Upper section of a robot's two-part lifting arm. It slides 750 mm in a head and carries the lower section on its other face. x across, y toward the head, both from the middle; z from the lower end. Sides x ±73, faces y ±50.

Rails, 20 wide, on both faces: x ±50, M5 at z 15 to 1395 every 60. Guide blocks pass 4.6 above the seats. End brackets: M8 at x ±63, y ±41.5; the upper one stands at z 1471.5 on 3 mm packing.

Side x −73: belt anchors M8, y 26, z 26/40/1395/1409/1441.5/1456.5; stops M8, y −27, z 11/31/51/1394/1414/1434; flags M5, y −26, z 477/501/1299/1323. Side x 73: flag M5, y −26, z 478/502.

The belt pulls 3.0 kN; braking and weight bend the section with 0.7 kN m. Keep it light: the drive lifts it. 200 a year.

A long, light, constant section with threads on all four sides asks for an extrusion. At 200 a year, nearly 300 m of profile, our own die pays, and the metal can go only where screws need it. Walls are 5 mm, thickened to 10 under the rails and along the bands that take anchors, stops and flags.

Strength isn't the limit. With a second moment of about 5.5 million mm⁴, 0.7 kN m gives 700,000 × 52.5/5,500,000 = 6.7 N/mm² on top of the shoulders. The full 146 × 100 outline is there for stiffness.

Each rail gets a seat and a shoulder 2.5 high, which leaves 2.1 mm under the blocks. An extrusion isn't straight enough for ball rails, so seats and shoulders are ground. They have only 0.5 mm to grind off, and a profile this long can come bowed by more than 1 mm, so each length is first pressed straight to within 0.5 mm. Four round ports in the corners run the whole length, and each end is simply tapped M8, 26 deep. The profile is sawn to 1,468.5, which leaves room for the packing.

The part in FreeCAD (millimetres):

```python
"""First stage."""

import math
import FreeCAD as App
import Part
from FreeCAD import Vector

VERTICAL_STROKE = 1500
LIFT_STROKE = VERTICAL_STROKE / 2  # the doubling belt gives the tool twice the first stage's travel
LIMIT_AT, OVERRUN = 6, 10  # from the end of a stroke to the limit switch, and to the shock absorber
GUIDES = {20: dict(w=20, pitch=60)}  # ISO 12090 profile rails
PORT_CORE = 6.8
RELIEF = (3.5, 0.5)  # the groove between a ground seat and its shoulder
ANCHOR_PLAY = 14
ANCHOR_L, ANCHOR_BOLTS = 170, (139, 153)  # a wide anchor is screwed down by its tail
TENSIONER_GAP = 8
TENSIONER_BOLTS = (7.5, 22.5)
STOP_BOLTS = (14, 34, 54)
ABSORBERS = {"Long": (40, 130, 390), "Short": (25, 110, 220)}  # hydraulic shock absorbers: stroke, body, joules
ABSORBER_CAP = (18, 10)
ABSORBER_OUT = 15
SENSOR = (50, 25, 40)
FLAG_H = 60
RIB = (6, 2.5)  # the profiles have a raised land and a rib for each rail, which are finished to a seat and a shoulder
STOP_ARM_Z = (845, 1215)
STOP_ARM_T = 60
STOP_LANE = -27
LIFT_SENSOR = (-502, 1170)
STAGE_W, STAGE_D, STAGE_WALL, STAGE_LAND, STAGE_PORT, STAGE_RAIL_X = 146, 100, 5, 10, (63, 41.5), 50
BELT_STRETCH = 3  # of the doubling belt, for about 550 N
STAGE_Z = (690, 2160 + BELT_STRETCH / 2)
STAGE_RAIL_Z, STAGE_RAIL_L, LIFT_ANCHOR_Z = 1395, 1410, (876, 1946)
SHIM_T = 3
SIDE_LAND_Y = 26
X, Y, Z = Vector(1, 0, 0), Vector(0, 1, 0), Vector(0, 0, 1)


def both(size, about=0):
    return about - size, about + size


def drill(places, d, depth):
    """Cylinders that go in at each point, against the direction given with it."""
    return [Part.makeCylinder(d / 2, depth, point, out * -1) for point, out in places]


def rounded(points):
    """A closed wire through the points; a third number rounds that corner."""
    flat, ends = [Vector(p[0], p[1], 0) for p in points], []
    for k, (point, here) in enumerate(zip(points, flat)):
        if len(point) == 2:
            ends.append((here, None, here))
            continue
        a, b = (flat[k - 1] - here).normalize(), (flat[(k + 1) % len(flat)] - here).normalize()
        half = math.acos(a.dot(b)) / 2
        reach = point[2] / math.tan(half)
        ends.append((here + a * reach, here + (a + b).normalize() * (point[2] * (1 / math.sin(half) - 1)), here + b * reach))
    edges = []
    for k, (start, middle, end) in enumerate(ends):
        if middle is not None:
            edges.append(Part.Arc(start, middle, end).toShape())
        onward = ends[(k + 1) % len(ends)][0]
        if (onward - end).Length > 1e-6:
            edges.append(Part.LineSegment(end, onward).toShape())
    return Part.Wire(edges)


def mirrored(quarter):
    """The whole of an outline whose quarter at +x and +y is given."""
    half = [(p[0], -p[1], *p[2:]) for p in quarter[::-1]] + quarter
    return half + [(-p[0], *p[1:]) for p in half[::-1]]


ABSORBER_KINDS = ("Short", "Long")


def stop_face(k):
    """The height where a shock absorber's stop stands, with the robot at home."""
    reach = ABSORBER_OUT + ABSORBERS[ABSORBER_KINDS[k]][0] + ABSORBER_CAP[1] + OVERRUN + k * LIFT_STROKE
    return STOP_ARM_Z[k] + (-1, 1)[k] * (STOP_ARM_T / 2 + reach)


def end_dogs(limit, stroke, length):
    """The middles of the two dogs or flags whose edges meet a limit switch just outside the stroke."""
    return limit - LIMIT_AT - length / 2, limit + stroke + LIMIT_AT + length / 2


def side_holes(s, y, heights):
    """Places on the stage's side at -x or +x, in its own frame."""
    return [(Vector(s * STAGE_W / 2, y, z - STAGE_Z[0]), X * s) for z in heights]


def rail_holes(size, length):
    guide = GUIDES[size]
    count = int((length - 16) // guide["pitch"]) + 1
    return [(k - (count - 1) / 2) * guide["pitch"] for k in range(count)]


STAGE_RAILS = [(Vector(x, s * STAGE_D / 2, STAGE_RAIL_Z - STAGE_Z[0] + along), Y * s)
               for s in (1, -1) for x in both(STAGE_RAIL_X) for along in rail_holes(20, STAGE_RAIL_L)]
FLAG_HOLES = side_holes(1, -SIDE_LAND_Y, both(12, LIFT_SENSOR[1] + SENSOR[2] - FLAG_H / 2))
for z in end_dogs(STOP_ARM_Z[1], LIFT_STROKE, FLAG_H):
    FLAG_HOLES += side_holes(-1, -SIDE_LAND_Y, both(12, z))

# The near anchor has no tensioner: the belt draws its slots' ends against the screws.
near, far = LIFT_ANCHOR_Z
belt_heights = [near - ANCHOR_PLAY / 2 - bolt for bolt in ANCHOR_BOLTS]
belt_heights += [far + bolt for bolt in ANCHOR_BOLTS]
belt_heights += [far + ANCHOR_L + TENSIONER_GAP + bolt for bolt in TENSIONER_BOLTS]
BELT_HOLES = side_holes(-1, SIDE_LAND_Y, belt_heights)
STOP_HOLES = side_holes(-1, STOP_LANE, [stop_face(k) + way * bolt for k, way in enumerate((-1, 1)) for bolt in STOP_BOLTS])

STAGE_SHOULDER = STAGE_RAIL_X - GUIDES[20]["w"] / 2


def stage_outline():
    """The finished outside, with a shoulder and a relief beside each rail's seat."""
    x, y = STAGE_W / 2, STAGE_D / 2
    groove, rib = STAGE_SHOULDER + RELIEF[0], STAGE_SHOULDER - RIB[0]
    return mirrored([(x, y), (groove, y), (groove, y - RELIEF[1]), (STAGE_SHOULDER, y - RELIEF[1]),
                     (STAGE_SHOULDER, y + RIB[1]), (rib, y + RIB[1], 0.4), (rib, y)])


def stage_void():
    x, y, (port_x, port_y) = STAGE_W / 2, STAGE_D / 2, STAGE_PORT
    quarter = [(x - STAGE_WALL, 18), (x - STAGE_LAND, 18), (x - STAGE_LAND, port_y - 8), (port_x - 8, port_y - 8), (port_x - 8, y - STAGE_LAND), (40, y - STAGE_LAND), (40, y - STAGE_WALL)]
    return mirrored([(a, b, 2) for a, b in quarter])


length = STAGE_Z[1] - STAGE_Z[0] - SHIM_T
stage = Part.Face(rounded(stage_outline())).extrude(Z * length)
stage = stage.cut(Part.Face(rounded(stage_void())).extrude(Z * length))

# ports, tapped at each end
ports = [(x, y) for x in both(STAGE_PORT[0]) for y in both(STAGE_PORT[1])]
stage = stage.cut(drill([(Vector(x, y, length), Z) for x, y in ports], PORT_CORE, length))
stage = stage.cut(drill([(Vector(x, y, z), Z * s) for x, y in ports for z, s in ((0, -1), (length, 1))], 8, 26))

# screw holes, through the lands and walls into the void
stage = stage.cut(drill(STAGE_RAILS + FLAG_HOLES, 5, STAGE_LAND + 1))
stage = stage.cut(drill(BELT_HOLES + STOP_HOLES, 8, STAGE_LAND + 1))

result = stage.removeSplitter()
Part.show(result)
```
